Design the cover that closes a dry equipment bay from below, at each end of a machine stand. It lies on a level tube 50.8 mm wide that runs between two legs. From the middle of the tube's top face, M5 tapped holes lie 150 mm to either side along the tube, and the legs' faces 196.9 mm. Across the tube, the main floor's edge lies 43 mm inboard and a cabinet frame 40 mm outboard. It carries only dropped screws and dust, close to a coolant tank. Yearly need: 80.

A flat strip does this job, because the tube supports it along its whole length. It measures 384 x 80 mm and overhangs the tube by only 16.6 mm inboard and 12.6 mm outboard, so 1.9 mm sheet needs no folded edge.

The strip leaves 1 mm to the main floor, 2 mm to the cabinet frame and 4.9 mm to each leg. It can therefore drop in between welded parts that are not quite true. The two holes are 6.6 mm for M5 screws, which takes up the same error. Galvanised steel stands the damp without painting, so laser cutting is the only operation. With no folds and no handed features, one piece serves both ends when turned round.

CAD program (build123d, mm):

```python
"""Bay floor. Closes the bay between two legs from below; its origin is the middle of the tube's top face, and x points outboard."""

from build123d import *

SHEET = 1.9  # galvanised steel
BODY_X = 515
LEG_X = 475
FLOOR_X = 432
BAY_BOLT_YS = (-150, 150)
PAN_Y = 192
CUT = Mode.SUBTRACT


def block(x0, x1, y0, y1, z0, z1, mode=Mode.ADD):
    with Locations((x0, y0, z0)):
        Box(x1 - x0, y1 - y0, z1 - z0, align=Align.MIN, mode=mode)


def boss(d, z0, z1, at=((0, 0),), mode=Mode.ADD):
    with Locations(*[(x, y, (z0 + z1) / 2) for x, y in at]):
        Cylinder(d / 2, abs(z1 - z0), mode=mode)


def bore(d, z0, z1, at=((0, 0),)):
    boss(d, z0, z1, at, CUT)


with BuildPart() as floor:
    block(FLOOR_X + 1 - LEG_X, BODY_X - 2 - LEG_X, -PAN_Y, PAN_Y, 0, SHEET)
    bore(6.6, 0, SHEET, [(0, y) for y in BAY_BOLT_YS])

result = floor.part
```
